Replaceable contact plate on the fixed jaw of an earthing clamp; the main current to the tower passes through it.
- Seat: flat cast aluminium, 48 mm wide and 33 mm deep, ending at a wall with a 4 mm corner radius.
- Two M5 screws come up through the seat, 22 mm apart across the width and 17 mm from the wall. They reach 7.3 mm above the seat and must not touch the work.
- The opposing jaw can come down to 7 mm above the seat; the plate must stop it first.
- Work: steel 1.5 to 38 mm thick and rods of 15 to 25 mm lying across the width, centred over the screws. It may be rusty.
- Grip: up to 9.8 kN.
- Outdoors, with joint compound under the plate.
- Quantity: 3,000 a year.

The plate has to bite steel yet conduct well and suit an aluminium seat, which points to 7075-T6. It is sawn from flat bar 32 mm wide, milled, tapped and tinned against oxide.

It measures 32 × 48 × 9 mm, so it stops the opposing jaw 2 mm before that jaw's own limit. The screws end 1.7 mm below its top. A 3 mm bevel on one lower edge clears the seat's corner radius, so the plate lies flat. The net seat is about 1,340 mm², which takes 9.8 kN at 7.3 MPa.

Twelve grooves, 0.9 mm deep at 2 mm pitch, form sharp teeth on both sides of the middle. Between them runs a notch of 8 mm radius, 1 mm deep. It keeps a rod from rolling, and flat steel bridges it. Its floor is 0.7 mm above the screws' ends. The screws are M5 × 16 and may be 0.35 mm over length, which leaves 0.35 mm above the longest. This sets the plate's thickness: at 8.5 mm the longest screws would stand 0.15 mm above the notch's floor, and a 15 mm rod could rest on them instead of on the plate.

The model, in CadQuery:

```python
"""Insert. The origin is on the seat, midway between the screws; the wall is at x = -17."""

import cadquery as cq

C_JAW_W = 57
FLAT_W = 48
GUIDE_X = 16
ANVIL_X = 49
ANVIL_R = 4
INSERT_L, INSERT_H, NOTCH_R, NOTCH_H, FINE_TOOTH, FINE_H = 32, 9, 8, 1, 2, 0.9
FINE_GROOVES = [side * (5 + FINE_TOOTH * k) for side in (-1, 1) for k in range(6)]
INSERT_BEVEL = GUIDE_X + ANVIL_R + INSERT_L - ANVIL_X
FIX_D = 5
FIX_SPACING = 22


def grooves(places, z, depth):
    """90 degree grooves along y in the face at z."""
    return (
        cq.Workplane("XZ")
        .pushPoints([(x, z) for x in places])
        .polygon(4, 2 * depth)
        .extrude(C_JAW_W, both=True)
    )


# a shallow bed for rounds
bed = (
    cq.Workplane("XZ")
    .center(0, INSERT_H - NOTCH_H + NOTCH_R)
    .circle(NOTCH_R)
    .extrude(FLAT_W / 2, both=True)
)

result = (
    cq.Workplane("XY")
    .box(INSERT_L, FLAT_W, INSERT_H, centered=(True, True, False))
    .edges("<X and <Z")
    .chamfer(INSERT_BEVEL)
    .cut(grooves(FINE_GROOVES, INSERT_H, FINE_H))
    .cut(bed)
    .copyWorkplane(cq.Workplane("XY", origin=(0, 0, INSERT_H)))
    .rarray(1, FIX_SPACING, 1, 2)
    .hole(FIX_D)
)
```
